In a flooded hull-cleaning robot, a fixed 27 mm round nose lies at the foot of a slot in a 3 mm side wall and stands 8 mm out of it; the open slot above would let sea water bypass the filter. Measured from the nose's axis and the wall's outer face, the slot is 29 mm wide and runs up to the underside of a level deck 65 mm above, with a 1.5 mm radius in the corner, and the deck has a notch 29 mm wide out to 11 mm and 10 mm wide from there to its edge at 30 mm, along which the shell lies on the deck. Close slot and notch from outside, after the nose is in place, against 0.08 bar of suction behind the wall and above the deck; a moving track passes 5 mm from the wall, up to 30 mm above the axis, a guide wheel turns 19.5 mm below the axis and 1.8 mm from the wall, and 1,000 are needed a year.

Slot and notch meet at a right angle, so one rubber angle can close both without a joint. It is pressed in EPDM, which stands sea water and follows an uneven wall.

The upright leaf is 36 mm wide and laps the slot by 3.5 mm on each side. At 3 mm thick it stays 2 mm clear of the track, and its foot, 18 mm below the axis, ends 1.5 mm above the guide wheel. Its hole is 26.2 mm, so it stretches onto the 27 mm nose and stays there without screws.

The shelf follows the notch: 36 mm wide out to 14 mm, then 18 mm wide to the deck's edge, which gives laps of 3 to 4 mm. Its outer corner is rounded to 1.5 mm to sit in the corner under the deck.

A flat shelf would close the notch only from below. At the edge of the 3 mm deck a mouth 10 mm wide and 3 mm high would stay open between shelf and shell, and let water past the filter. So the shelf has a plug on its top, 10 mm wide, 3 mm high and 6 mm long, flush with its outer end, which fills that mouth. The notch is open at the deck's edge, so the plug slides in from outside with the rest of the seal.

Suction does the sealing. Over some 29 x 51 mm of open slot, 0.08 bar presses the leaf on with about 12 N, and it draws the shelf up against the deck in the same way.

CAD program (CadQuery, mm):

```python
"""Slot seal. Grips the carrier's nose; the suction draws it onto the side wall, and its shelf up against the notch in the deck.
The origin is on the nose's axis at the wall's outer face; y points up, and z out from the wall."""

import cadquery as cq

WALL = 3
COVE_R = WALL / 2
MOTOR_Z = 69
PULLEY_X = 170
CARRIER_NOSE = 27
SIDE_X = 159
DECK_Z = 137
DECK_X = 189
SLOT_SEAL_W = CARRIER_NOSE + 9
MOUTH_W, MOUTH_PLUG = 10, 6  # the notch's width at the deck's edge, and the length of the plug in it

top = DECK_Z - WALL - MOTOR_Z
patch = (
    cq.Workplane("XY", origin=(0, -SLOT_SEAL_W / 2, 0))
    .box(SLOT_SEAL_W, top + SLOT_SEAL_W / 2, WALL, centered=(True, False, False))
    .edges("|Z").edges("<Y").fillet(12)
    .faces(">Z").workplane(origin=(0, 0, 0))
    .hole(2 * (CARRIER_NOSE / 2 - 0.4))
)
for wide, long in ((SLOT_SEAL_W, PULLEY_X + WALL - SIDE_X), (SLOT_SEAL_W / 2, DECK_X - SIDE_X)):
    patch = patch.union(
        cq.Workplane("XY", origin=(0, top - WALL, 0))
        .box(wide, WALL, long, centered=(True, False, False))
    )
patch = patch.faces("<Z").edges(">Y").fillet(COVE_R)

# plug that fills the notch's mouth between shelf and shell
plug = (
    cq.Workplane("XY", origin=(0, top, DECK_X - SIDE_X - MOUTH_PLUG))
    .box(MOUTH_W, WALL, MOUTH_PLUG, centered=(True, False, False))
)

result = patch.union(plug)
```
